Steel shanks from 1.5 to 13 mm must not slip in a drill chuck, and this small piece forms the gripping edge of a jaw. Measured from the chuck's axis with the jaws closed, it lies in a steel groove 2.00 mm wide with its floor at 2.05 mm and its lips at 1.0 mm, and its edge must stand at 0.65 mm once all edges have been trued together in the finished chuck. Two pieces share 17 mm of groove and together press on the shank with about 4.4 kN, dry and in masonry dust; 1,200,000 are needed a year.

A dry edge that bites into steel shanks amid masonry dust has to be very hard, so the piece is tungsten carbide. At 1.2 million a year it is pressed and sintered, in one constant section without undercuts.

It is brazed in. The section is 1.84 mm wide and its back lies at 1.97 mm, which leaves 0.08 mm for the braze below and on both sides. Steel shrinks more than carbide as the joint cools, and the strain builds up with length. Two pieces of 7 mm therefore suit the groove better than one long one.

The sides slope in from the groove's lips to a land 0.8 mm wide at 0.65 mm from the axis. The land stands 0.35 mm proud of the steel, so only carbide touches the shank. At 4.4 kN over 14 mm the edge carries about 310 N/mm. The blank has extra height on the land for the final grinding.

The part in build123d (millimetres):

```python
"""Insert."""

from build123d import *

RIDGE_R, GRIP_R = 1, 0.65  # steel ridge and ground carbide edge when closed
GROOVE_W, GROOVE_FLOOR_R, BRAZE_GAP = 2, 2.05, 0.08  # copper lies under and beside each insert
INSERT_LENGTH = 7
INSERT_LAND = 0.8
stock = 0

half, land, back = GROOVE_W / 2 - BRAZE_GAP, INSERT_LAND / 2, GROOVE_FLOOR_R - BRAZE_GAP
with BuildPart() as insert:
    with BuildSketch():
        Polygon((GRIP_R, -land), (RIDGE_R, -half), (back, -half), (back, half), (RIDGE_R, half), (GRIP_R, land), align=None)
        if stock:
            with Locations((GRIP_R, 0)):
                Rectangle(2 * stock, INSERT_LAND)
    extrude(amount=INSERT_LENGTH)

result = insert.part
```
